Under a powered thumb guide lies a steel plate, 16 mm wide and 28 mm long, on the outside of a 3 mm neoprene brace. When the guide's rod pushes with 25 N, 13 mm above the plate's underside, the plate tips and digs into the ball of the thumb. Something has to cushion the hand there.

- It goes inside the brace, against the skin, centred on the ball of the thumb.
- The farthest corner of the plate's flat underside lies 33 mm from that centre.
- It must follow the hand as the thumb moves.
- It is sewn to the brace and washed with it.
- 150 a year.

The rod tips the plate with 25 N × 13 mm = 0.33 N m, so the load gathers under one end of the plate. A soft layer that reaches past the plate spreads it.

I use a plain disc of 3 mm neoprene, the same kind of cloth as the brace, so both stretch and wash alike. It is laser cut and sewn on flat; the hand gives it its shape.

The diameter is 66 mm, which takes the disc out to the farthest corner of the plate's flat underside. Being round, it has no corner to curl up or rub against the skin, and it can't be sewn on the wrong way round.

CAD program (build123d, mm):

```python
"""Thumb pad."""

import math
from collections import namedtuple
from build123d import *

Z = Vector(0, 0, 1)
Pattern = namedtuple("Pattern", "face thickness folds k", defaults=[(), 0.5])
BRACE_T = 3
THUMB_PAD_D = 66


def across(width, middle=0.0):
    return middle - width / 2, middle + width / 2


def outline(points, radius=0.0):
    """A polygon with rounded corners; a third number gives a corner its own radius."""
    face = Face(Wire.make_polygon([p[:2] for p in points]))
    for p in points:
        if r := p[2] if len(p) > 2 else radius:
            face = face.fillet_2d(r, [face.vertices().sort_by_distance((*p[:2], 0))[0]])
    return face if face.normal_at().Z > 0 else -face


def rectangle(xs, ys, radius=0.0):
    return outline([(xs[0], ys[0]), (xs[1], ys[0]), (xs[1], ys[1]), (xs[0], ys[1])], radius)


def allowance(fold, thickness, k=0.5):
    return math.radians(abs(fold.angle)) * (fold.radius + k * thickness)


def fold_frame(fold):
    return Pos(*fold.at) * Rot(0, 0, fold.heading)


def fold_centre(fold, thickness):
    return thickness + fold.radius if fold.angle > 0 else -fold.radius


def folded(fold, thickness, k=0.5):
    """Takes what lies beyond a fold in the flat to its place."""
    centre = fold_centre(fold, thickness)
    return fold_frame(fold) * Pos(0, 0, centre) * Rot(0, -fold.angle, 0) * Pos(-allowance(fold, thickness, k), 0, -centre) * fold_frame(fold).inverse()


def flap(face, start):
    """What lies beyond x = start, next to the x axis."""
    return (face & rectangle((start, 1000), (-1000, 1000))).faces().sort_by_distance((start + 0.1, 0, 0))[0]


def wrapped(face, fold, thickness, k):
    """The bent zone of a fold: sectors of a tube, trimmed radially to the pattern's edges."""
    side, neutral, centre = -math.copysign(1, fold.angle), fold.radius + k * thickness, fold_centre(fold, thickness)
    axis, length = Axis((0, 0, centre), (0, side, 0)), allowance(fold, thickness, k)
    zone = Compound((flap(face, 0) & rectangle((0, length), (-1000, 1000))).faces())
    box = zone.bounding_box()

    def sector(extra, angle):
        return Solid.revolve(Plane.YZ * rectangle((box.min.Y - extra, box.max.Y + extra), (0, thickness)), angle, axis)

    def shadow(wire, middle, height):
        curves = [[edge @ (i / 8) for i in range(9)] for edge in wire.order_edges()]
        return Wire([Edge.make_spline([Vector(height * math.tan((p.X - middle) / neutral), p.Y, side * height) for p in curve], parameters=list(range(9))) for curve in curves])

    def fan(wire, middle):
        return Solid.make_loft([shadow(wire, middle, h) for h in (fold.radius / 2, fold.radius + thickness + 1)], ruled=True)

    if abs(zone.area - box.size.X * box.size.Y) < 0.01:
        return [sector(0, abs(fold.angle))]
    solids, count = [], math.ceil(abs(fold.angle) / 90)
    step = abs(fold.angle) / count
    for i in range(count):
        middle = (i + 0.5) * length / count
        for patch in (flap(face, -0.05) & rectangle(across(length / count + 0.1, middle), (-1000, 1000))).faces():
            place = Pos(0, 0, centre) * Rot(0, side * (i + 0.5) * step, 0)
            piece = sector(2, step).rotate(axis, i * step) & place * fan(patch.outer_wire(), middle)
            for hole in patch.inner_wires():
                piece -= place * fan(hole, middle)
            solids += piece.solids()
    return solids


def panels(face, thickness, folds, k):
    solids = []
    for fold in folds:
        frame = fold_frame(fold)
        local = frame.inverse() * face
        beyond = frame * flap(flap(local, 0), allowance(fold, thickness, k))
        solids += [frame * s for s in wrapped(local, fold, thickness, k)]
        solids += [folded(fold, thickness, k) * s for s in panels(beyond, thickness, fold.then, k)]
        face = (face - frame * flap(local, 0)).faces().sort_by(SortBy.AREA)[-1]
    return [Solid.extrude(face, Z * thickness), *solids]


def thumb_pad_pattern():
    """Cushions the thumb's root on the ball of the thumb."""
    return Pattern(Face(Wire.make_circle(THUMB_PAD_D / 2)), BRACE_T)


pattern = thumb_pad_pattern()

first, *others = panels(*pattern)
with BuildPart() as part:
    add(first.fuse(*others, tol=1e-4).solids() if others else first)

result = part.part
```
